On a robot's scissor lift, one end of the deck rides on two steel rollers, and each needs a track under the deck: 2,000 a year. The roller is 26 mm in diameter and 11 mm wide, and travels 125 mm. Its axis lies 22 mm below the deck's underside, and its outer face 130.3 mm from the deck's centre line, 1.2 mm short of the arm that carries it. It sits on a stud that comes from the outer side and ends, with its screw, 16 mm inboard of the roller's outer face. The roller pushes up with as much as 400 N. When the load lies to the other side, the deck tries to lift off, and the track must hold it down. The deck is 7.94 mm thick and is fixed to each track with three M5 x 16 countersunk screws from above, 65 mm apart and 119 mm from its centre line.

The section is the same all along, and 2,000 pieces use over 300 m a year, so an extruded channel in 6061-T6 pays. It is sawn to 156 mm, tapped in a jig and tumbled. Hard anodising of 40 µm gives the steel roller a surface that wears slowly. The threads are plugged for it: half of the layer grows outward and would narrow their pitch diameter by 0.08 mm, where a 6H thread may leave an M5 screw only 0.02 mm.

The upper flange is 9 mm thick and lies flat against the deck. The roller's force passes straight through it, and it has depth for three M5 threads.

The open side faces outward, where the stud comes in, and ends 2.3 mm short of the roller's outer face, clear of the arm. A 4 mm web closes the inner side and clears the stud's end screw by about 2 mm. Below, a 4 mm lip passes under the roller with 0.7 mm of play: enough to roll freely, and little enough that the deck hardly tips before the lip holds it.

The travel and one roller diameter make 151 mm, so the roller stays within the track's length at both ends.

CAD program (CadQuery, mm):

```python
"""Roller track, drawn lying along z. y points up to the deck, whose underside is y = 22; y = 0 is the roller's axis.
x points outward from the web's closed face, which lies 108 from the deck's centre line."""

import cadquery as cq

BLOCK_PIN_Z = 22
ROLLER_D, ROLLER_PLAY = 26, 0.7
TRACK_X0 = 108
TRACK_X1 = 128
TRACK_L = 156
TRACK_WALL = 4
TRACK_SCREW_X, TRACK_SCREWS = 119, (-65, 0, 65)
TRACK_SCREW_D, TRACK_TAP_DEPTH = 5, 11


def track_section():
    """A channel about the roller's axis: the roller carries the thick flange, and the lip keeps the deck from tipping."""
    wide, roof, floor = TRACK_X1 - TRACK_X0, ROLLER_D / 2, -ROLLER_D / 2 - ROLLER_PLAY
    return [(0, floor - TRACK_WALL), (wide, floor - TRACK_WALL), (wide, floor), (TRACK_WALL, floor), (TRACK_WALL, roof), (wide, roof), (wide, BLOCK_PIN_Z), (0, BLOCK_PIN_Z)]


track = cq.Workplane("XY").polyline(track_section()).close().extrude(TRACK_L).edges("|Z").fillet(0.4)

holes = (
    cq.Workplane("XZ", origin=(0, BLOCK_PIN_Z, 0))
    .pushPoints([(TRACK_SCREW_X - TRACK_X0, TRACK_L / 2 + d) for d in TRACK_SCREWS])
    .circle(TRACK_SCREW_D / 2)
    .extrude(TRACK_TAP_DEPTH)
)

result = track.cut(holes)
```
